Small servos in a robot's palm wind the knuckle cords. Please design their spool: eight per hand, 160 a year.

It sits on a servo horn with a 6.4 mm hub. Heights are from the servo's ears: the hub runs from 9.5 to 12.9 mm, and its top 1.4 mm carries a cross of four arms, 3.6 mm wide and reaching 4.2 mm from the axis. The horn is pressed in from above and held by its own screw.

The cord is 0.8 mm thick and has to move 20 mm. The servo turns 300° and gives 0.075 N m continuously, 0.19 N m at stall. We want at least 10 N of continuous pull. The cord must be replaceable, and the same spool has to serve for either direction of winding.

Around the axis there is 7 mm of free radius. The servo may reach 55 °C.

Two limits bracket the radius. To move 20 mm in 300° it must be at least 3.8 mm, and to pull 10 N it may be at most 7.5 mm. At 6 mm the servo pulls 0.075/0.006 = 12.5 N, and the stroke takes 190°, which leaves turn to spare for taking up cord length. The rim ends at 6.6 mm, inside the free radius.

The stroke is less than one turn, so a single V-groove is enough. Its flanks lean 45°, and the spool prints flat and solid without supports.

The bore is reamed 0.07 mm under the hub for a press fit. The horn's arms sink into a matching cross in the top face and carry the torque.

Two 1.2 mm holes, opposite each other and between the arms, lead from the groove to the top. The cord goes through whichever suits the winding direction and ends in a knot. The holes stand 5.5 mm from the axis, which makes their opening into the groove 1 mm high and leaves 0.5 mm of rim outside them. At 5.2 mm they would barely cut into the groove: the opening would be 0.6 mm high, too low for the 0.8 mm cord.

The material is PETG, because PLA would creep under load at 55 °C.

The model, in CadQuery:

```python
"""Round spool."""

import cadquery as cq

HORN_TIGHT = 0.07
CORD = 0.8
HORN_HUB, HORN_ARM, HORN_T, HORN_TOP = 6.4, 3.6, 1.4, 12.9
SPOOL_LOW = 9.5
GROOVE_Z = (SPOOL_LOW + HORN_TOP) / 2
ROUND_SPOOL = 6  # radius at the cord: knuckles
SPOOL_RIM = 0.6
ANCHOR_HOLE = 1.2  # a cord passes up through its spool's flange, and ends in a stop knot
ANCHOR_RADIUS = 5.5  # that hole's radius on the spool
SHORT_ARM = 4.2


def horn_arms(reach, grow=0):
    """A cross horn with its arms cut short."""
    length, width = 2 * (reach + grow), HORN_ARM + 2 * grow
    base = cq.Workplane("XY", origin=(0, 0, HORN_TOP - HORN_T))
    return base.rect(length, width).extrude(HORN_T).union(base.rect(width, length).extrude(HORN_T))


def anchor_holes():
    """One for each way of winding, between the horn's arms."""
    low = GROOVE_Z - CORD / 2
    return (
        cq.Workplane("XY", origin=(0, 0, low))
        .polarArray(ANCHOR_RADIUS, 45, 360, 2)
        .circle(ANCHOR_HOLE / 2)
        .extrude(HORN_TOP - low)
    )


def make_round_spool():
    root, rim = ROUND_SPOOL - CORD / 2, ROUND_SPOOL + SPOOL_RIM
    profile = [
        (0, SPOOL_LOW),
        (rim, SPOOL_LOW),
        (rim, GROOVE_Z - 1.1),
        (root, GROOVE_Z - 0.1),
        (root, GROOVE_Z + 0.1),
        (rim, GROOVE_Z + 1.1),
        (rim, HORN_TOP),
        (0, HORN_TOP),
    ]
    hub = cq.Workplane("XY").circle((HORN_HUB - HORN_TIGHT) / 2).extrude(HORN_TOP)
    return (
        cq.Workplane("XZ")
        .polyline(profile)
        .close()
        .revolve(360, (0, 0, 0), (0, 1, 0))
        .cut(horn_arms(SHORT_ARM, 0.1))
        .cut(hub)
        .cut(anchor_holes())
    )


result = make_round_spool()
```
